A centrifuge recognises each rotor by magnets that pass a sensor in the bowl floor. This part carries them under the rotor's hub.

- Magnets: four discs, 4 mm across and 2 mm thick, on a 25 mm radius at 15, 165, 195 and 345 degrees from +x. They must not come out at 4,500 rpm or in washing.
- Hub underside (the datum): flat, 66 mm across, with two M3 threads at x 0, y ±22. Its 29.2 mm mouth must stay open for the motor shaft.
- The bowl floor is 8 mm below the hub; keep at least 2 mm clear of it.
- The field must reach the sensor undisturbed.
- Neutral cleaner, ethanol, 121 C steam.
- 300 a year.

The material must be non-magnetic and stand steam, so this is a plain ring turned from 6061-T6. It is 66 mm across like the hub, with a 30 mm bore that leaves the shaft's mouth open.

It is 4 mm thick, which leaves 4 mm to the bowl floor. The magnets go into flat-bottomed pockets, 4.2 mm wide and 2.2 mm deep, sunk from the top face. Once the ring is up against the hub, the pockets are shut, so a failed glue joint can't release a magnet. The 1.8 mm of aluminium below them doesn't block a steady field.

Two M3 countersunk screws hold the ring, with their heads sunk in the underside so that nothing hangs toward the floor. The lower edges have 0.5 mm chamfers.

CAD program (build123d, mm):

```python
"""Code ring. Its underside is at z = 0, and its top face meets the hub's underside at z = 4."""

from math import cos, radians, sin
from build123d import *

BREAK = 0.5
RING_T, RING_BORE = 4, 30
RING_SCREWS = [(0, -22), (0, 22)]
MAGNET_D, MAGNET_T, MAGNET_PLAY = 4, 2, 0.2
CODE_R, CODE_ANGLES = 25, (15, 165, 195, 345)  # four of 24 places, in balanced pairs
HUB_D = 66
M3_CLEAR, M3_SINK = 3.6, 6.8
CODE = [(CODE_R * cos(radians(a)), CODE_R * sin(radians(a))) for a in CODE_ANGLES]

with BuildPart() as ring:
    with BuildSketch():
        Circle(HUB_D / 2)
        Circle(RING_BORE / 2, mode=Mode.SUBTRACT)
    extrude(amount=RING_T)
    chamfer(ring.edges().group_by(Axis.Z)[0], BREAK)
    with Locations(Plane.XY.offset(RING_T)), Locations(*CODE):
        Hole((MAGNET_D + MAGNET_PLAY) / 2, MAGNET_T + MAGNET_PLAY)
    with Locations(Plane.XY.rotated((180, 0, 0))), Locations(*RING_SCREWS):
        CounterSinkHole(M3_CLEAR / 2, M3_SINK / 2, counter_sink_angle=90)

result = ring.part
```
